- Squeezes the stem packing of a chemical valve with 150 N, tightened by bare fingers at about 0.4 N m.
- Datum: top face of the valve's neck; up is positive.
- Neck: M16x1, threaded 34 mm down from the datum. Its wall is only 1.3 mm round the packing box and needs backing.
- Packing box Ø12.2 mm. The packing's top lies at −1 mm; allow at least 1 mm of further travel as it creeps.
- Shank Ø8.4 mm turns and slides through; side play at most 0.1 mm each way.
- The handle's hub begins at +12.5 mm.
- A panel nut may reach up to −22 mm.
- Acid fumes; no metal. 10,000 a year.

One PFA moulding does the work of both nut and follower, so there is no loose sleeve to lose.

- **Follower:** it hangs from the roof into the box, 12.0 mm outside for a free fit, and meets the packing at −1 mm. Its bore is 8.6 mm over a 3 mm land, which guides the shank; above that the hole widens to 10.7 mm.
- **Take-up:** the roof stands 1.5 mm over the neck. Its corner radius leaves about 1.4 mm of travel.
- **Skirt:** it reaches down to −18.5 mm, so the thread surrounds the thin neck wall at the packing. Fully taken up it still clears the panel nut by about 2 mm.
- **Grip:** six ribs, 0.8 mm high, on a 19.2 mm barrel, running along the draw.
- **Moulding:** an unscrewing core forms the thread and the follower's outside, so the follower thickens toward its root for draft.

The part in build123d (millimetres):

```python
"""Gland nut.

Z = 0 is its open end, 18.5 mm below the top face of the valve's neck; up is positive.
BOX_FROM and GLAND_Z are heights over the axis of the valve's ports, which lies 47.5 mm below that face.
"""

from math import radians, tan
from build123d import *

DRAFT = 0.6
SLOPE = tan(radians(DRAFT))
PLAY = 0.2
NECK_D = 16
LEAD_IN, EDGE = 0.6, 0.3  # chamfers at the thread's ends; radius in the roof's corners
BOX_D, BOX_FROM = 12.2, 42.5  # packing box
PACKING_H = 4
RIB_FROM, RIB_RAMP, RIB_EDGE, RIM_EDGE = 1, 1.8, 0.5, 0.8
RIB_CREST = RIB_FROM + RIB_RAMP  # the widest line, drafted both ways from here
GLAND_D, GLAND_H, GLAND_EDGE, GLAND_Z = 19.2, 22.5, 1, 29
GLAND_RIBS = (6, 4, 0.8, 19.5)
GLAND_HOLE_D = 10.7
GLAND_ROOF = 20  # stands clear of the neck, so that the packing can be taken up
FOLLOWER_TIP, FOLLOWER_LAND = BOX_FROM + PACKING_H - GLAND_Z, 3  # sleeve on the packing; its land guides the shank
SHANK_D = 8.4


def revolved(*points):
    """A solid of revolution about Z through (radius, z) points."""
    with BuildPart() as solid:
        with BuildSketch(Plane.XZ):
            Polygon(*points, align=None)
        revolve(axis=Axis.Z)
    return solid.part


def ribbed_cap(d, height, edge, ribs):
    """The outside of a hand nut."""
    count, width, rise, end = ribs
    r, crest = d / 2, d / 2 + rise
    with BuildPart() as rib:
        # Round-edged, and sloping into the barrel at both ends
        for z, top in ((RIB_FROM, r - RIB_EDGE), (RIB_CREST, crest), (end - RIB_RAMP, crest), (end, r - RIB_EDGE)):
            draft = abs(z - RIB_CREST) * SLOPE
            with BuildSketch(Plane.XY.offset(z)) as section:
                Circle(top - draft)
                with Locations((r, 0)):
                    Rectangle(width, width - 2 * draft, mode=Mode.INTERSECT)
                fillet(section.vertices().group_by(Axis.X)[1], RIB_EDGE)
        loft(ruled=True)
    with BuildPart() as cap:
        add(revolved((0, 0), (r - RIB_CREST * SLOPE, 0), (r, RIB_CREST), (r - height * SLOPE, height), (0, height)))
        fillet(cap.edges().sort_by(Axis.Z)[-1], edge)
        fillet(cap.edges().sort_by(Axis.Z)[0], RIM_EDGE)
        with PolarLocations(0, count):
            add(rib.part)
    return cap.part


bore, follower = (SHANK_D + PLAY) / 2, (BOX_D - PLAY) / 2
with BuildPart() as nut:
    add(ribbed_cap(GLAND_D, GLAND_H, GLAND_EDGE, GLAND_RIBS))
    # Thread, and the follower that hangs from the roof into the packing box
    add(revolved(
        (0, 0), ((NECK_D + LEAD_IN) / 2, 0), (NECK_D / 2, LEAD_IN), (NECK_D / 2, GLAND_ROOF - LEAD_IN),
        (NECK_D / 2 - LEAD_IN, GLAND_ROOF), (follower + (GLAND_ROOF - FOLLOWER_TIP) * SLOPE, GLAND_ROOF),
        (follower, FOLLOWER_TIP), (bore, FOLLOWER_TIP), (bore, FOLLOWER_TIP + FOLLOWER_LAND),
        (GLAND_HOLE_D / 2, GLAND_H), (0, GLAND_H)), mode=Mode.SUBTRACT)
    fillet(nut.edges().filter_by_position(Axis.Z, GLAND_ROOF - 0.01, GLAND_ROOF + 0.01), EDGE)

result = nut.part
```
